- Closes the end of a toy drone's landing skid, and keeps a foam pad from sliding off it.
- Skid: aluminium tube, 8 mm outside and 7 mm inside, cut square. Datum: its end face.
- Pad: soft foam, 24 mm across, pushed over the tube, flush with the datum and 29 mm long.
- Pushed in by hand, without glue or tools; it must stay in when the skid slides over grass or carpet.
- Children handle it, so no sharp edge may be left exposed.
- 240,000 needed a year.

With no glue allowed, the part must grip by its own spring, so I mould it in TPE. The shank is about 7.6 mm across in the 7 mm bore, so it is squeezed by 0.3 mm all round.

A solid shank that much oversize would be hard to push in by hand. I hollow it from the inner end, which leaves a wall of about 1.5 mm that can give. The last 0.8 mm taper to 6.4 mm and find the bore.

The head is 10 mm across. It covers the sawn edge and overlaps the foam by 1 mm beyond the tube, enough to hold a pad that already grips. It is a shallow dome, 2.4 mm high, so it slides over carpet without catching. The shank goes 5 mm deep. The mould parts under the head, and a plain core forms the hollow.

The model, in build123d:

```python
"""Skid plug. Soft, and oversize in the tube; its head stands on z = 0 and keeps the pad on."""

from build123d import *

SKID_D = 8
TUBE_WALL = 0.5

bore = SKID_D - 2 * TUBE_WALL
with BuildPart() as plug:
    with BuildSketch(Plane.XZ):
        with BuildLine():
            Polyline((0, 2.4), (0, 1), (bore / 2 - 1.3, 0.6), (bore / 2 - 1.1, -5), (bore / 2 - 0.3, -5), (bore / 2 + 0.25, -4.2), (bore / 2 + 0.3, 0), (5, 0), (5, 0.7))
            RadiusArc((5, 0.7), (0, 2.4), -8.2)
        make_face()
    revolve(axis=Axis.Z)

result = plug.part
```
